On top of a hand-operated valve, a plate must hold the lever at shut, open and settings no more than 12° apart over 90°, and stop it at both ends even when its latch is squeezed. It lies on a 92 mm flange under two M8 bolts, opposite each other on a 70 mm circle and each midway between one of the shut and open directions and the other's extension, and a 24 mm bushing must lift out through its middle. The latch is a blade 4 mm thick whose nose, 55.5 to 63 mm from the stem's axis, rises from below to 3.5 mm above the flange face and pushes sideways with up to 1.2 kN; further out the blade stands both above and below that face. Outdoor use, 3,000 a year.

Hardened 420 stainless, 3 mm thick, resists both rain and the nose. About 2 × 3 mm of notch flank carries the 1.2 kN, which is 200 MPa.

Ten notches stand 10° apart. Each is 4.6 mm wide, 0.3 mm of play a side, with its root at 54.5 mm and the teeth ending at 61 mm. That leaves 4.9 mm of tooth at the root; a 5° pitch would leave 0.15 mm. The notches flare by 14° a side toward the rim.

Beside each end notch a 14 mm wide tab bends down, its near edge in line with the notch's flank. A squeezed latch leaves the notches but still meets the tab's edge, so the lever can't run past shut or open.

The outline is laser cut. The tabs are bent while the steel is soft, over a 6 mm inside radius, and the plate is hardened afterwards. A 36 mm hole lets the bushing out with the plate in place.

CAD program (FreeCAD, mm):

```python
"""Notch plate. Its top is z = 0; the stop tabs bend toward +z, the body's side."""

from math import cos, hypot, radians, sin, tan

import FreeCAD as App
import Part
from FreeCAD import Vector

FLANGE_PCD, FLANGE_HOLE, FLANGE_ANGLES = 70, 9, (45, 135, 225, 315)
PLATE_T, PLATE_R, PLATE_HOLE, NOTCH_R, TOOTH_R, TOOTH_ROUND = 3, 52, 36, 54.5, 61, 1.5
NOTCH_W, NOTCH_LAND, NOTCH_FLARE, STEP, TRAVEL = 4.6, 3, 14, 10, 90
TAB_W, TAB_OUT, TAB_L, TAB_BEND_R, TAB_ROUND = 14, 67, 15, 6, 5

ORIGIN, Z = Vector(0, 0, 0), Vector(0, 0, 1)


def polar(r, angle):
    return r * cos(radians(angle)), r * sin(radians(angle))


def radius_of(edge):
    return hypot(edge.CenterOfMass.x, edge.CenterOfMass.y)


def edges_along(shape, axis):
    return [e for e in shape.Edges if abs(e.tangentAt(e.FirstParameter).dot(axis)) > 0.999]


def flat(points):
    """A piece of plate with the given corners."""
    corners = [Vector(x, y, 0) for x, y in points]
    return Part.Face(Part.makePolygon(corners + corners[:1])).extrude(Z * PLATE_T)


def mirrored(shape):
    return shape.mirror(ORIGIN, Vector(1, 1, 0))


def plate_outline(tab_end):
    """The notch plate seen from the body: shut lies along -x, open along +y. The tabs are flat, and end at tab_end."""
    flank = [(0, NOTCH_W / 2), (NOTCH_LAND, NOTCH_W / 2), (NOTCH_LAND + 5, NOTCH_W / 2 + 5 * tan(radians(NOTCH_FLARE)))]
    notch = flat([(NOTCH_R + x, -y) for x, y in flank] + [(NOTCH_R + x, y) for x, y in flank[::-1]])
    notches = [notch.rotated(ORIGIN, Z, a) for a in range(180 - TRAVEL, 180 + 1, STEP)]

    teeth = Part.makeCylinder(TOOTH_R, PLATE_T, ORIGIN, Z, TRAVEL).rotated(ORIGIN, Z, 180 - TRAVEL)
    teeth = teeth.cut(notches)
    teeth = teeth.makeFillet(TOOTH_ROUND, [e for e in edges_along(teeth, Z) if radius_of(e) > TOOTH_R - 0.1])

    side = NOTCH_W / 2 + TAB_W
    tab = flat([(0, 0), (side, 0), (side, tab_end), (NOTCH_W / 2, tab_end), (NOTCH_W / 2, NOTCH_R), (0, NOTCH_R)])

    # The disc's seam is turned in under the teeth
    disc = Part.makeCylinder(PLATE_R, PLATE_T).rotated(ORIGIN, Z, 135)
    plate = disc.multiFuse([teeth, tab, mirrored(tab)]).removeSplitter()
    plate = plate.makeFillet(
        8,
        [
            e
            for e in edges_along(plate, Z)
            if abs(radius_of(e) - PLATE_R) < 0.01 and e.CenterOfMass.y > e.CenterOfMass.x
        ],
    )
    plate = plate.makeFillet(
        0.8,
        [e for e in edges_along(plate, Z) if abs(radius_of(e) - hypot(NOTCH_R, NOTCH_W / 2)) < 0.01],
    )

    holes = [Part.makeCylinder(PLATE_HOLE / 2, PLATE_T + 2, Vector(0, 0, -1))]
    for a in FLANGE_ANGLES[::2]:
        x, y = polar(FLANGE_PCD / 2, a)
        holes.append(Part.makeCylinder(FLANGE_HOLE / 2, PLATE_T + 2, Vector(x, y, -1)))
    return plate.cut(holes)


def at(y, z):
    """A point of the bend's profile."""
    return Vector(NOTCH_W / 2, y, z)


outer = TAB_BEND_R + PLATE_T
bend_y = TAB_OUT - outer
outer_mid, inner_mid = polar(outer, -45), polar(TAB_BEND_R, -45)
profile = [
    Part.Arc(at(bend_y, 0), at(bend_y + outer_mid[0], outer + outer_mid[1]), at(TAB_OUT, outer)),
    Part.LineSegment(at(TAB_OUT, outer), at(TAB_OUT, TAB_L)),
    Part.LineSegment(at(TAB_OUT, TAB_L), at(TAB_OUT - PLATE_T, TAB_L)),
    Part.LineSegment(at(TAB_OUT - PLATE_T, TAB_L), at(TAB_OUT - PLATE_T, outer)),
    Part.Arc(
        at(TAB_OUT - PLATE_T, outer),
        at(bend_y + inner_mid[0], outer + inner_mid[1]),
        at(bend_y, PLATE_T),
    ),
    Part.LineSegment(at(bend_y, PLATE_T), at(bend_y, 0)),
]
bend = Part.Face(Part.Wire([c.toShape() for c in profile])).extrude(Vector(TAB_W, 0, 0))
bend = bend.makeFillet(
    TAB_ROUND,
    [e for e in edges_along(bend, Vector(0, 1, 0)) if abs(e.CenterOfMass.z - TAB_L) < 0.01],
)

result = plate_outline(bend_y).multiFuse([bend, mirrored(bend)]).removeSplitter()
Part.show(result)
```
